This panel closes the front of a measuring machine's floor stand, 1500 mm wide and from 40 to 440 mm above the floor, and the operator's console hangs on its upper edge. From its middle and its face, four brackets 397 mm high and 60 mm wide stand behind it at x = −610, 30, 340 and 610 mm, each with an M5 thread in its top, 11 mm behind the face; the side panels begin 23 mm behind the face and the stand's beam 30 mm. The console weighs about 8 kg, hooks over the edge from x = 60 to 310 mm and is secured by two M5 screws at x = 77 and 293 mm, 22 mm below the edge. Shoes and mops will hit it, and 100 are made a year.

A flat sheet of this size would drum and dent, so I fold 1.5 mm steel into a shallow pan with a 22 mm flange on all four sides. That depth stays 1 mm short of the side panels. Four 5.5 mm holes in the top flange take the screws. But the inside height is 397 mm, exactly that of the brackets, so with paint on both the pan wouldn't slip over them. I therefore ask the brackets' designer to take 2 mm off their lower ends, down to 395 mm. That gives the pan 2 mm of play, and the threads in their tops stay under my holes.

Two of those screws sit on either side of the console's hook, 310 mm apart, so the console's weight goes into brackets close by and not into a long free edge. These two brackets leave 250 mm between them, though, and the hook's lip, which drops in there behind the flange, would have no play if it were as wide as the hook, 250 mm. I therefore ask the hook's designer to cut the lip back by 3 mm at each end, to 244 mm. The rest of the hook keeps its width, and the brackets and my holes stay where they are.

The console's M5 screws would find less than two turns of thread in 1.5 mm sheet. Two 6.4 mm holes take clinch nuts instead.

Laser and brake need no tool of their own for 100 panels. The flanges stop 3 mm short at the corners, so nothing has to be welded or ground there. Powder coating covers the steel against wet mops.

The model, in CadQuery:

```python
"""Front skirt: x runs to the right from its middle, y back from its face, and z up from its lower edge, 40 mm above the floor."""

import cadquery as cq

SIDES = (-1, 1)
SHEET = 1.5
FOLD = 2 * SHEET  # from a cover's outer corner to the end of its bend
CLEARANCE = 5.5
SKIRT_W, SKIRT_H, SKIRT_RIM = 1500, 400, 22
SKIRT_BRACKET_W = 60
SKIRT_BRACKET_IN = 140
CONSOLE_AT = (935, -170, 708)
HOOK_W = 250


def both(size, middle=0):
    return (middle - size / 2, middle + size / 2)


HOOK_X = CONSOLE_AT[0] - SKIRT_W / 2
HOOK_SCREWS = [(HOOK_X + s * 108, SKIRT_H - 22) for s in SIDES]


def skirt_screws():
    """One over each bracket. The front skirt has a bracket on either side of the console's hook."""
    half = SKIRT_W / 2 - SKIRT_BRACKET_IN
    return [(x, 0) for x in (-half, *both(HOOK_W + SKIRT_BRACKET_W, HOOK_X), half)]


def block(length, height, y, z, bends, radius):
    """A block from y back to the rim, with its front edges along one axis rounded."""
    return (
        cq.Workplane("XY", origin=(0, y, z))
        .box(length, SKIRT_RIM - y, height, centered=(True, False, False))
        .edges(f"|{bends} and <Y")
        .fillet(radius)
    )


# The face with its upper and lower rims
length = SKIRT_W - 2 * FOLD
panel = block(length, SKIRT_H, 0, 0, "X", 2 * SHEET).cut(
    block(length, SKIRT_H - 2 * SHEET, SHEET, SHEET, "X", SHEET)
)

# The returns at its ends
height = SKIRT_H - 2 * FOLD
returns = block(SKIRT_W, height, 0, FOLD, "Z", 2 * SHEET).cut(
    block(SKIRT_W - 2 * SHEET, height, SHEET, FOLD, "Z", SHEET)
)
panel = panel.union(returns)

panel = panel.cut(
    cq.Workplane("XY", origin=(0, SKIRT_RIM / 2, SKIRT_H))
    .pushPoints(skirt_screws())
    .circle(CLEARANCE / 2)
    .extrude(-SHEET)
)
panel = panel.cut(
    cq.Workplane("XZ").pushPoints(HOOK_SCREWS).circle(6.4 / 2).extrude(-SHEET)  # for M5 clinch nuts
)

result = panel
```
